Two of these side walls, 24.6 mm apart, make an arc chute for one side of a 690 V switch pole. Each pair holds ten steel splitters and a front board in the path of the arc, and must hook into the housing without fasteners. All sizes are from the shaft axis. The splitters are 1 mm thick, with tabs 3.6 mm wide centred at 59 mm radius, at 11.5° to 29.5° above and below level in 4.5° steps; they must keep their angle within 2°. The front board, 1.2 mm thick, stands at 69.5 mm with three 7 mm tabs at 30 mm pitch. The housing wall lies from 43 to 47 mm, with an opening 60 mm high; inside there are 36.5 mm of room up and down, and a bearing boss of 21 mm radius. A panel stands at 80 mm. With twelve in each switch, 240,000 are needed a year.

The arc burns right beside this wall, so it is a flat 1.2 mm sheet of arc-resistant SMC. It is pressed to shape with all its slots, since cutting them afterwards would leave raw or charred edges.

The outline does the fastening. A neck 59.6 mm high passes the opening, and ears 72 mm high sit behind the housing wall. Outside, the sheet is 76 mm high, so the wall is held between two shoulders. The inner edge stops at 22 mm, clear of the bearing boss, and the outer edge at 73 mm, 7 mm short of the panel.

Splitter slots are 1.1 x 3.9 mm. With 0.1 mm of slack over a 3.6 mm tab, a splitter can tilt about 1.6°. Neighbouring slots leave at least 3.3 mm of material between them. The thinnest place, about 2.6 mm, is between the outermost slots and the neck. Three slots, 7.3 x 1.5 mm, take the front board.

CAD program (OpenSCAD, mm):

```openscad
// Chute cheek. The origin is on the shaft axis; Y runs level, outward from the shaft, and X up and down.

$fn = 96;

PLAY = 0.15;
BODY = 94;
WALL = 4;
FACE = BODY / 2;
INSIDE = BODY / 2 - WALL;
WINDOW_H = 60;
CHUTE_H = 76;
CHUTE_OUT = 73;
BOARD = 1.2;
FRONT_AT = 69.5;
FRONT_TAB = 7;
FRONT_TAB_PITCH = 30;
FAN_R = 59;
FAN = [for (side = [1, -1], k = [0:4]) side * (11.5 + 4.5 * k)];
SPLITTER_T = 1;
SPLITTER_TAB = 3.6;
SPLITTER_SLOT = [SPLITTER_T + 0.1, SPLITTER_TAB + 2 * PLAY];  // holds a splitter's angle within 2 degrees
FRONT_SLOT = [FRONT_TAB + 2 * PLAY, BOARD + 2 * PLAY];
NECK = WINDOW_H / 2 - 0.2;
NOTCH_IN = INSIDE - 0.5;
NOTCH_OUT = FACE + 0.1;

// [x, y, corner radius], counterclockwise
CHEEK = [[20, 22, 3], [36, 37, 2], [36, NOTCH_IN, 0.6], [NECK, NOTCH_IN, 0], [NECK, NOTCH_OUT, 0],
         [CHUTE_H / 2, NOTCH_OUT, 0.6], [CHUTE_H / 2, CHUTE_OUT, 0.6]];  // ears behind the wall

eps = 0.1;

function whole(half) = concat(half,
    [for (i = [len(half) - 1:-1:0]) [-half[i].x, half[i].y, half[i].z]]);

function xy(p) = [p.x, p.y];
function unit(v) = v / norm(v);

// Points of an outer corner p between its neighbours a and b, rounded with radius r.
function rounded(a, p, b, r) =
    r == 0 ? [p] :
    let (u = unit(a - p),
         v = unit(b - p),
         h = acos(u * v) / 2,
         centre = p + unit(u + v) * r / sin(h),
         start = atan2(-u.y, -u.x) - 90,
         sweep = 180 - 2 * h,
         n = ceil($fn * sweep / 360))
    [for (i = [0:n]) centre + r * [cos(start + sweep * i / n), sin(start + sweep * i / n)]];

// The face of a half outline and its mirror image.
module outline(half) {
    corners = whole(half);
    n = len(corners);
    polygon([for (i = [0:n - 1])
        each rounded(xy(corners[(i + n - 1) % n]), xy(corners[i]),
                     xy(corners[(i + 1) % n]), corners[i].z)]);
}

module cheek() {
    difference() {
        linear_extrude(BOARD)
            outline(CHEEK);
        translate([0, 0, -eps])
            linear_extrude(BOARD + 2 * eps) {
                for (a = FAN)
                    rotate(a)
                        translate([0, FAN_R])
                            square(SPLITTER_SLOT, center = true);
                for (i = [-1:1])
                    translate([i * FRONT_TAB_PITCH, FRONT_AT])
                        square(FRONT_SLOT, center = true);
            }
    }
}

cheek();
```
